Hinge ear for the lift-up cap over a robot's hose inlets. Two a robot, so 80 a year.

Work from the hinge axis, in side view. The cap's sheet-metal upper wall starts at its rim, 19.5 mm behind the axis and 12 below, and falls away to the rear at 14.4°. The ear is welded on top of that wall. Beside it, 0.1 mm inboard, stands a fixed lug into which a shoulder screw is threaded. The screw's shoulder is 10 mm thick and 10 long, and a bronze bush 10 × 12 × 10 must run on it, pressed into the ear.

The cap swings up by 84°. The roof of the inlet box is 37 mm below the axis. A gas strut pulls with 175 N a side, and a hand may add 200 N. Dirt, water, and fire up to 1000 °C.

The bush and the screw's shoulder are both nominally 10 mm long, so the ear is made from 10 mm plate, without a spacer. Left as rolled it could jam: the shoulder is made 10 to 10.25 mm long, while the plate can be 0.5 mm over its 10, and the screw's head would then clamp the ear to the lug. So the plate is ground to 9.8 ± 0.1 mm. The bush, once pressed in, is faced flush with the plate, since at its full 10 mm it could fill the shoulder's length. Together that leaves 0.1 to 0.55 mm of play. The plate is 304 stainless, which takes the fire and the weld to the cap.

The ear's rear lower edge copies the wall's slope from the rim back for 40 mm, which gives a weld about 41 mm long. With 375 N some 40 mm away, that section sees 15,000 / (9.8 × 41² / 6) = 5 MPa, so strength decides nothing here.

From the rim the lower edge runs level, 12 mm under the axis, and the nose ends 12 mm ahead of it. With its corners rounded, the nose stays within 13 mm of the axis and swings well clear of the inlet box's roof.

The 12 mm hole for the bush has at least 6 mm of metal round it. It is drilled in a jig and reamed to 12 H7, since a pressed bush needs a round, square hole, and a drill alone can cut 0.1 mm over, more than the few hundredths by which the bush is held. The laser cuts the rest.

The part in CadQuery (millimetres):

```python
"""Cap ear. The hinge is the origin; its lower edge lies on the cap's upper wall."""

import cadquery as cq

LINK_BUSH = (10, 12, 10)
HULL_REAR = -705
LUG_R = 11
HEADER_DEPTH = 80
INLET_FACE = HULL_REAR - HEADER_DEPTH - 4
CAP_HINGE = (-770, 450)
CAP_Z = (193, 438)
CAP_DEPTH = 70
CAP_TAPER = (18, 29)
EAR_T = 9.8  # 10 plate, ground to 9.7 to 9.9, so that it runs free on a shoulder of 10 to 10.25

CAP_RIM = INLET_FACE - 0.5

wall = [(CAP_RIM - CAP_HINGE[0] - d, CAP_Z[1] - CAP_HINGE[1] - d * CAP_TAPER[0] / CAP_DEPTH) for d in (40, 0)]
corners = [(LUG_R + 1, wall[1][1], LUG_R - 1), (LUG_R + 1, LUG_R + 1, LUG_R), (-22, LUG_R + 1, 15)]  # x, y, corner radius

ear = (
    cq.Workplane("XY", origin=(0, 0, -EAR_T / 2))
    .circle(LINK_BUSH[1] / 2)
    .polyline([*wall, *((x, y) for x, y, _ in corners)])
    .close()
    .extrude(EAR_T)
)
for x, y, radius in corners:
    ear = ear.edges("|Z").edges(cq.selectors.NearestToPointSelector((x, y, 0))).fillet(radius)

result = ear
```
